This beam carries one end of a travelling bridge. Datum: mid-length, centreline, top face. Its supports are columns at 1,950 mm each way, and it should run 150 mm past each. Joint plates are welded underneath.

On top go two rows of welded steel pads, 12 mm high at their seats. Each row is 4,000 mm long, centred on mid-length. The rail's pads are 40 mm wide, centred 64 mm in front of the centreline, with M8 screws every 80 mm. The rack's pads lie 47 to 77 mm behind it, with M6 screws every 125 mm and, for each 1,000 mm length of rack, two 6 mm dowels 750 mm apart, all 65.2 mm behind the centreline. A switch flag, centred at −1,649 mm, takes two M4 screws 160 mm apart on top, 26 mm in front of the centreline.

Two sensing strips sit on the front face, centred at −1,600 and +1,675 mm. Each has four M5 screws, 410 mm apart, 18 and 40 mm below the top.

The moving load is 4.2 kN, and may sag the beam by 1.5 mm at most. Indoors; 20 a year.

A closed section suits this beam, because the rail's load acts 64 mm off centre and twists it: 4,200 N × 0.064 m = 269 N m. I choose S235 square tube, 200 mm with 5 mm walls, sawn to 4,200 mm.

With the load at mid-span, taken as simply supported, it sags 4,200 × 3,900³/(48 × 210,000 × 24.1 × 10⁶) = 1.0 mm. The outer corners have a radius of 10 mm, so the top is flat to 90 mm each side of the centreline and both rows of pads lie fully on it.

Drills and taps for rail and rack go on through pad and wall together. An M8 can then use the pad's full 12 mm, where the wall alone would give four turns. These holes are made after welding, so that they follow the finished pads. The flag and the strips carry almost no load, and their M4 and M5 threads are cut in the wall itself. The front face also has eleven small plain holes.

The model, in CadQuery:

```python
"""Front runway tube."""

import math
import cadquery as cq

BOTH = (-1, 1)


def row(pitch, count):
    return [(i - (count - 1) / 2) * pitch for i in range(count)]


GUIDE_PITCH, GUIDE_COUNT, GUIDE_SCREW = 80, 50, 8  # profile rail 30
TOOTH_PITCH = 20 / 3
PINION_TEETH = 20
RACK_HOLE_Y = 14
RACK_L = 1000
RACK_SCREWS = row(125, 8)
RACK_DOWELS = row(750, 2)
XY_PINION_R = PINION_TEETH * TOOTH_PITCH / math.tau
BEAM, BEAM_WALL = 200, 5  # columns, runways and bridge
HALF = BEAM / 2
RUNWAY_L = 4200
BRIDGE_X = -1200
X_STROKE = (-500, 2700)  # at work
TRIP = 5
STRIP_L = 460
STRIP_DROP = 18
X_STRIPS = (-1600, 1675)
SPARE_HOLES = {6: [(x, -27) for x in row(420, 6)] + [(0, -88), (-130, -174), (675, -174)], 10: [(-995, -30), (-995, -60)]}  # in the front runway's face
FLAG_L = 200
FLAG_SCREWS = row(160, 2)
X_RAIL_Y = -64
X_PINION = (256, 30)
X_SWITCH = (156, -26)
X_FLAG = BRIDGE_X + X_STROKE[0] - (TRIP + FLAG_L / 2) + X_SWITCH[0]  # switch over the flag's middle

rail_holes = [(x, X_RAIL_Y) for x in row(GUIDE_PITCH, GUIDE_COUNT)]
rack_y = X_PINION[1] + XY_PINION_R + RACK_HOLE_Y
rack_holes = [(middle + d, rack_y) for middle in row(RACK_L, 4) for d in RACK_SCREWS + RACK_DOWELS]
flag_holes = [(X_FLAG + x, X_SWITCH[1]) for x in FLAG_SCREWS]
strip_holes = [(m + a * (STRIP_L - 50) / 2, h - STRIP_DROP) for m in X_STRIPS for a in BOTH for h in (-22, 0)]

top = cq.Workplane("XY")
front = cq.Workplane("XZ", origin=(0, -HALF, 0))

bore = (
    cq.Workplane("XY", origin=(0, 0, -HALF))
    .box(RUNWAY_L, BEAM - 2 * BEAM_WALL, BEAM - 2 * BEAM_WALL)
    .edges("|X")
    .fillet(BEAM_WALL)
)
part = (
    cq.Workplane("XY", origin=(0, 0, -HALF))
    .box(RUNWAY_L, BEAM, BEAM)
    .edges("|X")
    .fillet(2 * BEAM_WALL)
    .cut(bore)
)

# Drills and taps go on through the tube's wall.
part = part.copyWorkplane(top).pushPoints(rail_holes).hole(GUIDE_SCREW, BEAM_WALL)
part = part.copyWorkplane(top).pushPoints(rack_holes).hole(6, BEAM_WALL)
part = part.copyWorkplane(top).pushPoints(flag_holes).hole(4, BEAM_WALL)
part = part.copyWorkplane(front).pushPoints(strip_holes).hole(5, BEAM_WALL)
for size, places in SPARE_HOLES.items():
    part = part.copyWorkplane(front).pushPoints(places).hole(size, BEAM_WALL)

result = part
```
